- A robot hand hangs on a yoke in front of a small wrist drive. Behind the drive, plugs and a thin cable lie open; this part closes that side.
- Datum: the wrist's centre, with the drive's axis along y (forward) and z up.
- Drive: up to Ø40, its rear end at y = −19.1; plugs and cable reach back to y = −25.5.
- Yoke: a rear face at y = −26, 20 mm wide, from z = −52 to −41.5. It is 4 mm thick there.
- It turns with the hand, from −128 to 90 degrees, while the drive stands still.
- Load: knocks and handling only.
- 120 a year, for both hands.

No bearing sits on this side, so the cheek is a guard and can be light. I mill it from 6061, 4 mm thick. At this volume a plate part needs no tool of its own.

Its head is a disc of 20 mm radius on the drive's axis, the same size as the drive. Being round about that axis, it covers the plugs equally at every angle of the hand. The inner face lies at y = −26, so the cable keeps its room.

From the disc the outline runs down to a foot 20 mm wide, matching the yoke. Two M2 screws, 11 mm apart at z = −43.6, hold it. Their heads are sunk 2.2 mm, which leaves 1.8 mm under them and 3.2 mm of thread in the yoke. They come out from behind, so a technician reaches the plugs without taking the hand off.

There is a 7 mm hole in the middle of the disc. The outline is symmetric and serves both hands.

CAD program (CadQuery, mm):

```python
"""Wrist cheek. Closes the yoke behind the roll module, and covers its plugs."""

import math
import cadquery as cq

FREE_HOLE = {2: 2.4, 2.5: 2.9, 3: 3.4, 4: 4.5, 5: 5.5, 6: 6.6}
HEAD_HOLE = {2: 4.2, 2.5: 5.1, 3: 6.2, 4: 7.6, 5: 9.2, 6: 11}

YOKE_FOOT = (-52, -47)
WRIST_CHEEK = (-30, -26)
WRIST_CHEEK_SCREWS = [(-5.5, -43.6), (5.5, -43.6)]
SCREW_M = 2
SCREW_GRIP = 1.8  # what lies under a head

HUB_R = 20
FOOT_X = 10
KNEE_Z = YOKE_FOOT[1] + 6

# where the flank from the knee touches the hub circle
touch = math.atan2(KNEE_Z, FOOT_X) + math.acos(HUB_R / math.hypot(FOOT_X, KNEE_Z))
touch_x, touch_z = HUB_R * math.cos(touch), HUB_R * math.sin(touch)

thickness = WRIST_CHEEK[1] - WRIST_CHEEK[0]

cheek = (
    cq.Workplane("XZ", origin=(0, WRIST_CHEEK[1], 0))
    .moveTo(-FOOT_X, YOKE_FOOT[0])
    .lineTo(FOOT_X, YOKE_FOOT[0])
    .lineTo(FOOT_X, KNEE_Z)
    .lineTo(touch_x, touch_z)
    .threePointArc((0, HUB_R), (-touch_x, touch_z))
    .lineTo(-FOOT_X, KNEE_Z)
    .close()
    .extrude(thickness)
    # the two knees
    .edges("|Y")
    .filter(lambda e: abs(e.Center().z - KNEE_Z) < 0.01)
    .fillet(8)
)

cheek = (
    cheek.faces("<Y")
    .workplane(origin=(0, 0, 0))
    .hole(2 * 3.5)
    .faces("<Y")
    .workplane(origin=(0, 0, 0))
    .pushPoints(WRIST_CHEEK_SCREWS)
    .cboreHole(FREE_HOLE[SCREW_M], HEAD_HOLE[SCREW_M], thickness - SCREW_GRIP)
)

result = cheek
```
